Two of these arms join a light plastic lid to its hinge pins on a pool robot, so 40,000 are needed a year. Measure from the pin's axis.
- Pin: 3 mm, stainless, fixed in a bracket beside the arm. The bracket's face is 4.2 mm from the arm's middle plane.
- Lid: flat seats 5 mm below the axis, with 2.9 mm thread-forming screws 21.5 and 31.5 mm behind it, driven from below. Heads are 5.5 mm across and 2.4 mm high.
- With the lid shut, a fixed ledge lies 14.5 mm below the axis.
- The lid turns 100°. Each arm carries about 1 N of its weight, plus the push of a hand.
- It works wet in chlorinated water and is never greased.

An ungreased joint on a steel pin in pool water suits acetal, which slides well and hardly swells. The eye is 6 mm across. Its bore tapers from 3.17 mm at one face to 3.01 mm at the other, so as drawn the pin has only 0.01 mm of play at the narrow end and may bind. The bore must be 0.15 mm wider throughout: at 3.32 to 3.16 mm the pin turns freely, and 1.3 mm of wall is left round it.

From the eye the arm drops to a flat foot 3.7 mm thick under the lid. With the screw heads the foot reaches 11.1 mm below the axis, which leaves 3.4 mm over the ledge. The foot runs 4.5 mm past the rear screw, so the head has full support.

The width is 7.6 mm: room for a 5.5 mm head, and 0.4 mm of gap to the fixed bracket. The mould parts in the middle plane and both sides taper by 0.6°. A slide forms the two screw holes, which lie across the pull.

CAD program (CadQuery, mm):

```python
"""Hinge arm, with the lid shut: Z runs along the pin, Y is up, and the foot lies toward -X.

HINGE, LEDGE_Z, HINGE_ARM_SCREWS and HINGE_ARM_SEAT are places on the whole robot, whose Z is up.
"""

import cadquery as cq

FINE_DRAFT = 0.6  # ribs, bosses and bores
CLEAR = {"large": 4.6, "medium": 3.9, "small": 3.3}
LEDGE_Z = 194
HINGE = (-2.5, 208.5)
HINGE_W = 7.6
HINGE_PIN = (3, 14)
HINGE_T = 3.7
HINGE_EYE = 3
HINGE_TAIL = 4.5
HINGE_ARM_SCREWS = (-34, -24)
HINGE_ARM_SEAT = 203.5


def hinge_leaf(profile, screws, bore):
    """A bracket with an eye at the origin, screwed through its foot."""
    outline = cq.Sketch().polygon([*profile, profile[0]]).circle(HINGE_EYE).clean()
    leaf = (
        cq.Workplane("XY")
        .placeSketch(outline)
        .extrude(HINGE_W / 2, taper=FINE_DRAFT)
        .mirror("XY", union=True)
    )
    pin_hole = cq.Workplane("XY").circle(bore / 2).extrude(HINGE_W, both=True)
    screw_holes = (
        cq.Workplane("XZ")
        .pushPoints([(x - HINGE[0], 0) for x in screws])
        .circle(CLEAR["small"] / 2)
        .extrude(HINGE[1] - LEDGE_Z)
    )
    return leaf.cut(pin_hole).cut(screw_holes)


seat, end = HINGE_ARM_SEAT - HINGE[1], HINGE_ARM_SCREWS[0] - HINGE[0] - HINGE_TAIL

result = hinge_leaf(
    [(end, seat), (end, seat - HINGE_T), (-12, seat - HINGE_T), (0, -2), (-2, 1), (-13, seat)],
    HINGE_ARM_SCREWS,
    HINGE_PIN[0] + 0.25,
)
```
